This shaft takes a crawler's drive from a tooth clutch to a bevel pinion inside a dry hull. Measured from the gearmotor's mounting face, the motor's own shaft ends at 23 mm. The clutch rotor has a 12 mm bore and a 4 mm key. Its rear end must stop at 40.5 mm, because that sets the clutch's air gap. Two 6201 bearings (12 mm bore, 10 wide) lie at 42 to 52 and 67 to 77. The bevel pinion has a 10 mm bore and a 3 mm key and rests on the second bearing's inner ring; its bore ends at 97.5 and its teeth at 98.5. Peak torque is 16 N m, and the teeth then push sideways with 1.3 kN at 93.5 mm. Make 200 a year.

The pinion hangs outside its bearings on a 10 mm end, and that end decides the steel. Its full round begins at 76.5 mm, 17 mm from the tooth force, so 1.3 kN × 17 mm = 22 N m. That is about 225 MPa in the full round, with 80 MPa of shear on top, before the key seat cuts in. 42CrMo4, quenched and tempered, gives the margin that a soft shaft lacks. But a sharp inside corner at the step to the 10 mm end would lie just where the bending is greatest, and if the step were flush with the bearing's face at 77 mm, 0.1 mm too much length would hold the pinion off the ring. So the 12.01 mm seat ends at 76 mm, with a 0.5 mm radius in the corner. The radius runs out 0.5 mm short of the pinion, and between the chamfers the ring still sits on 8 mm.

A 15 mm collar from 40.5 to 42 does two jobs: the rotor stops on one side of it and the first bearing on the other. The bearing seats are 12.01 mm for a light press. The clutch end is 11.98, so the rotor slides on.

The shaft runs from 25 to 97 mm, clear of the motor's shaft. It is turned against the tailstock, milled for its 14 and 18 mm key seats, heat treated, and ground on its three seats.

CAD program (FreeCAD, mm):

```python
"""Pinion shaft."""

import FreeCAD as App
import Part
from FreeCAD import Vector
from math import sqrt

KEY_DEPTH = {3: (1.8, 1.4), 4: (2.5, 1.8), 5: (3, 2.3), 6: (3.5, 2.8)}  # DIN 6885, by width: in the shaft, in the hub
SLIP = 0.02
SEAT = 0.01
WALL_T = 8
BLOCK_L = 69
CLUTCH_ROOM = 34
CLUTCH_KEY, PINION_KEY, PINION_SHAFT, PINION_COLLAR, PINION_SHAFT_D = 33, 87, (25, 97), 1.5, 12
PINION_STEP, PINION_CORNER = 1, 0.5  # the rear seat ends so far inside its bearing's face, and the radius in its corner stays clear of the pinion
X, Y, Z = Vector(1, 0, 0), Vector(0, 1, 0), Vector(0, 0, 1)


def key_seat(d, width, length, at):
    """A DIN 6885 seat on the +X side of a shaft along Z."""
    floor = d / 2 - KEY_DEPTH[width][0]
    r = width / 2
    low, high = at - length / 2 + r, at + length / 2 - r
    a, b = Vector(floor, -r, low), Vector(floor, r, low)
    c, e = Vector(floor, r, high), Vector(floor, -r, high)
    outline = Part.Wire([
        Part.Arc(a, Vector(floor, 0, low - r), b).toShape(),
        Part.LineSegment(b, c).toShape(),
        Part.Arc(c, Vector(floor, 0, high + r), e).toShape(),
        Part.LineSegment(e, a).toShape(),
    ])
    return Part.Face(outline).extrude(X * (d - floor))


PINION_BEARING = WALL_T + CLUTCH_ROOM


def make_pinion_shaft():
    d = PINION_SHAFT_D
    edge = 0.4
    start, end = PINION_SHAFT
    seat_end = WALL_T + BLOCK_L - PINION_STEP
    collar_start = PINION_BEARING - PINION_COLLAR
    front, collar, seat, rear = (d - SLIP) / 2, 15 / 2, (d + SEAT) / 2, (10 - SLIP) / 2

    # half section (radius, z), from the top of the corner radius round to its foot
    points = [
        (rear, seat_end + PINION_CORNER),
        (rear, end - edge),
        (rear - edge, end),
        (0, end),
        (0, start),
        (front - edge, start),
        (front, start + edge),
        (front, collar_start),
        (collar - edge, collar_start),
        (collar, collar_start + edge),
        (collar, PINION_BEARING - edge),
        (collar - edge, PINION_BEARING),
        (seat, PINION_BEARING),
        (seat, seat_end - edge),
        (seat - edge, seat_end),
        (rear + PINION_CORNER, seat_end),
    ]
    points = [Vector(r, 0, z) for r, z in points]
    # the inside corner, where the bending is greatest
    inset = PINION_CORNER * (1 - 1 / sqrt(2))
    corner = Part.Arc(points[-1], Vector(rear + inset, 0, seat_end + inset), points[0])
    section = Part.Wire(Part.makePolygon(points).Edges + [corner.toShape()])
    shaft = Part.Face(section).revolve(Vector(0, 0, 0), Z, 360)

    shaft = shaft.cut(key_seat(d, 4, 14, CLUTCH_KEY))
    return shaft.cut(key_seat(10, 3, 18, PINION_KEY))


result = make_pinion_shaft()
Part.show(result)
```
